Four gripper jaws slide in this plate along two lines that cross at 90° on its axis. It is the front face of the gripper. Datum: centre of the front face, z rearward.

- Jaws: neck 10.92 mm wide, flange 16 mm wide from z = 6.04 to 10.96. Each is 30 mm long and slides up to 5.5 mm; its outer end reaches radius 39 when open.
- Levers, 6.4 mm thick, reach the jaws from behind and sweep between radii 17 and 31 on the same two lines.
- A piston rod, 18 mm across, runs on the axis behind the plate. With the jaws open its end comes forward to z = 13.85.
- Housing behind: 77 mm across, M5 threads at (±19, ±19) for cap screws whose heads must not stand proud; 4 mm dowels at (13, −30) and (−13, 30) stand out 10 mm.
- Worst load: 513 N on one jaw, 30 mm ahead of the face, balanced by a lever at z = 5.

The slides are greased and see workshop dirt. Stay within 90 mm across. 300 are needed yearly.

The jaw load makes a couple of 513 N × 35 mm = 18 N m, which tries to prise a flange out through the front. The slots are therefore T-shaped, with lips 6 mm thick. Pressure on a lip peaks near 40 MPa, while its root bends at only about 28 MPa. Surface support matters most, so I choose 7075 with hard anodising.

The blank is turned, 80 mm across and 18 mm thick, just enough to cover the open jaws. Both T-slots are milled in one set-up, which keeps them square to each other. Neck and flange way are 11 and 5 mm, 0.08 mm over the jaw; the coating takes 0.03 of it. A 0.4 mm chamfer under each lip keeps it off the jaw's inner corner.

Below the slots 6 mm of floor remains. Four windows, 18 by 8 mm, let the levers through. The rod's end comes 4.15 mm into this floor, so a 20 mm bore on the axis clears it by 1 mm all round. Counterbores 5.3 mm deep sink the M5 heads, clear of the flange ways.

The model, in FreeCAD:

```python
"""Guide plate."""

import math
import FreeCAD as App
import Part
from FreeCAD import Vector

PLATE_D, PLATE_T, PLATE_EDGE = 80, 18, 0.7
EDGE = 0.3
CENTRE_D = 20
NECK_W, NECK_DEPTH = 11, 12
TEE_W, TEE_Z, TEE_T = 18, 6, 5
LIP_EDGE = 0.4  # chamfer under each lip: it bears on a jaw's ground flange only, clear of the corner
WINDOW_R, WINDOW_L, WINDOW_W = 24, 18, 8  # the levers' way to the jaws
PLATE_SQUARE = 38
CLEARANCE = {4: 4.5, 5: 5.5, 6: 6.6}
SCREW = 5
PLATE_SINK_D, PLATE_SINK = 10, 5.3
DOWEL_SLIP = 4.02
DOWEL_OUT = 10  # pilots the guide plate before the levers' tips reach the jaws
SLIP_DEPTH = DOWEL_OUT + 1
PLATE_DOWELS = [(13, -30), (-13, 30)]
POINT = 140  # the drills' point angle

Z = Vector(0, 0, 1)


def square(side):
    return [(x * side / 2, y * side / 2) for x, y in ((1, 1), (-1, 1), (-1, -1), (1, -1))]


def chamfered(corners):
    """A half section's points. A corner is (r, z), (r, z, chamfer) or (r, z, (across, along))."""
    points = []
    for i, (r, z, *size) in enumerate(corners):
        if not size:
            points.append((r, z))
            continue
        across, along = size[0] if isinstance(size[0], tuple) else (size[0], size[0])
        for r1, z1, *_ in (corners[i - 1], corners[(i + 1) % len(corners)]):
            points.append((r + math.copysign(across, r1 - r), z) if abs(z1 - z) < 1e-6 else (r, z + math.copysign(along, z1 - z)))
    return points


def half_section(corners):
    points = [Vector(r, 0, z) for r, z in chamfered(corners)]
    return Part.Face(Part.makePolygon(points + points[:1]))


def turned(corners):
    return half_section(corners).revolve(Vector(0, 0, 0), Z, 360)


def blind_hole(d, depth, mouth=EDGE):
    """A drilled hole from z = 0 down, with its countersink and the drill's point."""
    tip = d / 2 / math.tan(math.radians(POINT / 2))
    return turned([(0, 0), (d / 2 + mouth, 0), (d / 2, -mouth), (d / 2, -depth), (0, -depth - tip)])


def screw_hole(d, sink_d, sink, depth, mouth=EDGE):
    """A counterbored hole from z = 0 down, with its countersink."""
    return turned([
        (0, 0), (sink_d / 2 + mouth, 0), (sink_d / 2, -mouth), (sink_d / 2, -sink),
        (d / 2, -sink), (d / 2, -depth), (0, -depth),
    ])


def tee_slot():
    """A tee slot along y, open at z = 0."""
    half = [
        (NECK_W / 2, 0),
        (NECK_W / 2, TEE_Z - LIP_EDGE),
        (NECK_W / 2 + LIP_EDGE, TEE_Z),
        (TEE_W / 2, TEE_Z),
        (TEE_W / 2, TEE_Z + TEE_T),
        (NECK_W / 2, TEE_Z + TEE_T),
        (NECK_W / 2, NECK_DEPTH),
    ]
    outline = half + [(-x, z) for x, z in reversed(half)]
    points = [Vector(x, -PLATE_D, z) for x, z in outline]
    return Part.Face(Part.makePolygon(points + points[:1])).extrude(Vector(0, 2 * PLATE_D, 0))


def window():
    """The window on +x, from the neck's floor to the back."""
    r, z = WINDOW_W / 2, NECK_DEPTH
    x1, x2 = WINDOW_R - WINDOW_L / 2 + r, WINDOW_R + WINDOW_L / 2 - r
    a, b, c, d = Vector(x1, -r, z), Vector(x2, -r, z), Vector(x2, r, z), Vector(x1, r, z)
    wire = Part.Wire([
        Part.LineSegment(a, b).toShape(),
        Part.Arc(b, Vector(x2 + r, 0, z), c).toShape(),
        Part.LineSegment(c, d).toShape(),
        Part.Arc(d, Vector(x1 - r, 0, z), a).toShape(),
    ])
    return Part.Face(wire).extrude(Vector(0, 0, PLATE_T - NECK_DEPTH))


def front(z=0):
    """A face that looks toward the jaws."""
    return lambda x, y: App.Placement(Vector(x, y, z), App.Rotation(Vector(1, 0, 0), 180))


def back(z):
    """A face that looks toward the wrist."""
    return lambda x, y: App.Placement(Vector(x, y, z), App.Rotation())


PLATE_OUT = [(PLATE_D / 2, 0, PLATE_EDGE), (PLATE_D / 2, PLATE_T, EDGE)]
PLATE_IN = [(CENTRE_D / 2, PLATE_T, EDGE), (CENTRE_D / 2, 0, EDGE)]

plate = turned(PLATE_OUT + PLATE_IN)
for angle in (0, 90):
    plate = plate.cut(tee_slot().rotated(Vector(0, 0, 0), Z, angle))
for angle in (0, 90, 180, 270):
    plate = plate.cut(window().rotated(Vector(0, 0, 0), Z, angle))
for at in square(PLATE_SQUARE):
    hole = screw_hole(CLEARANCE[SCREW], PLATE_SINK_D, PLATE_SINK, PLATE_T)
    plate = plate.cut(hole.transformed(front()(*at).toMatrix()))
for at in PLATE_DOWELS:
    hole = blind_hole(DOWEL_SLIP, SLIP_DEPTH)
    plate = plate.cut(hole.transformed(back(PLATE_T)(*at).toMatrix()))

result = plate.removeSplitter()
Part.show(result)
```
